One a year: the cap that closes the dry motor end of a tube under shallow water, and lets a cable in. z = 0 is the cap's inner face, and z grows outward.

The tube is 50 mm outside and ends at z = 16. Its bore is 44 mm as far as z = 6.2, widens in a taper to 45 mm at z = 8, and stays so from there outward. An O-ring 40 × 2 must seal in the narrow part, at z = 4. Two M3 × 10 countersunk screws come through the tube's wall at z = 10.5, above and below.

The motor, 22 mm across, reaches in to z = 5.7, a boss of 7 mm on its back to 7.7, and two terminals, 14.5 mm over both, to 10.7. Wires are soldered to them. The cable, 3 mm thick, comes in on the axis through a bought gland with an M8 × 1 thread 5.5 mm long. The cap juts out and may take a knock of 50 N.

The cap must seal, take screws and fend off knocks, all on round faces, so I turn it from acetal bar, which stays true to size in water.

Its plug is 43.7 mm across, with a groove of 40.8 mm root for the O-ring: 1.6 mm of room for a 2 mm cord. From z = 8 a collar of 44.8 mm fills the wider bore, so a knock passes into the tube through the collar and not through the screws alone. A rim 50 mm across and 4 mm thick covers the tube's end.

Inside, the hollow is stepped. It is 24.5 mm wide for the first 7 mm, where the motor reaches in, and then 18 mm, enough for the terminals. At the full width the 10 mm deep screw holes would break into it; the narrower well leaves them closed ends. The well stops at z = 14, which gives the wires 3.3 mm behind the terminals and leaves a 6 mm floor for the gland's thread.

CAD program (CadQuery, mm):

```python
"""End cap."""

import math
import cadquery as cq

LEAD_IN = 0.5
PITCH = {2: 0.4, 2.5: 0.45, 3: 0.5, 4: 0.7, 5: 0.8, 8: 1, 10: 1, 14: 1}  # M8, M10 and M14 are fine threads
MOUTH_D = 50
MOUTH_PLUG = 43.7
CAP_AT = 396
TUBE_END = 412
MOUTH_END = 416
MOUTH_GROOVE = (40.8, 2.7)  # root and width, for O-rings 40 x 2
CAP_RING = 400
CAP_SCREWS = 406.5
RELIEF_AT, RELIEF_D = 404, 45  # the bore is wider at the cap's screws, so that the O-rings pass their holes unsqueezed
CAP_BORE, CAP_STEP, CAP_WELL, CAP_FLOOR, GLAND_THREAD = 24.5, 7, 18, 6, 8


def half_section(*points):
    """A round piece, from its (r, z) outline revolved about z."""
    return cq.Workplane("XZ").polyline(points).close().revolve(360, (0, 0, 0), (0, 1, 0))


def blind_hole(d, depth):
    """The (r, z) outline of a drilled hole with its 118 degree point."""
    return [(d / 2, -depth), (0, -depth - d / 2 / math.tan(math.radians(59)))]


def drilled_hole(d, depth, thread):
    """A blind hole along -z, tapped over the length of thread and drilled to the core size below."""
    core = d - PITCH[d]
    return half_section((0, 0), (d / 2, 0), (d / 2, -thread), (core / 2, -thread), *blind_hole(core, depth))


def groove(root, z, width):
    """An outside groove from z upward."""
    return cq.Workplane("XY", origin=(0, 0, z)).circle(root).circle(root / 2).extrude(width)


def mouth_groove(station, origin):
    return MOUTH_GROOVE[0], station - origin - MOUTH_GROOVE[1] / 2, MOUTH_GROOVE[1]


CAP_L = MOUTH_END - CAP_AT
CAP_COLLAR, CAP_SCREW_HOLE = RELIEF_D - 0.2, dict(d=3, depth=10, thread=9)
CAP_OUTSIDE = [(MOUTH_PLUG / 2 - LEAD_IN, 0), (MOUTH_PLUG / 2, LEAD_IN), (MOUTH_PLUG / 2, RELIEF_AT - CAP_AT - LEAD_IN), (CAP_COLLAR / 2, RELIEF_AT - CAP_AT), (CAP_COLLAR / 2, TUBE_END - CAP_AT),
               (MOUTH_D / 2, TUBE_END - CAP_AT), (MOUTH_D / 2, CAP_L - 1), (MOUTH_D / 2 - 1, CAP_L)]
CAP_INSIDE = [(CAP_BORE / 2 + LEAD_IN, 0), (CAP_BORE / 2, LEAD_IN), (CAP_BORE / 2, CAP_STEP), (CAP_WELL / 2, CAP_STEP), (CAP_WELL / 2, CAP_L - CAP_FLOOR)]

cap = (
    half_section(*CAP_OUTSIDE, (0, CAP_L), (0, CAP_L - CAP_FLOOR), *CAP_INSIDE[::-1])
    .cut(groove(*mouth_groove(CAP_RING, CAP_AT)))
    .faces(">Z").workplane(origin=(0, 0, CAP_L)).hole(GLAND_THREAD)
)

# The pair of radial screws, above and below, that holds the cap in the mouth tube
screw_hole = (
    drilled_hole(**CAP_SCREW_HOLE)
    .rotate((0, 0, 0), (0, 1, 0), 90)
    .translate((CAP_COLLAR / 2, 0, CAP_SCREWS - CAP_AT))
)
for angle in (0, 180):
    cap = cap.cut(screw_hole.rotate((0, 0, 0), (0, 0, 1), angle))

result = cap
```
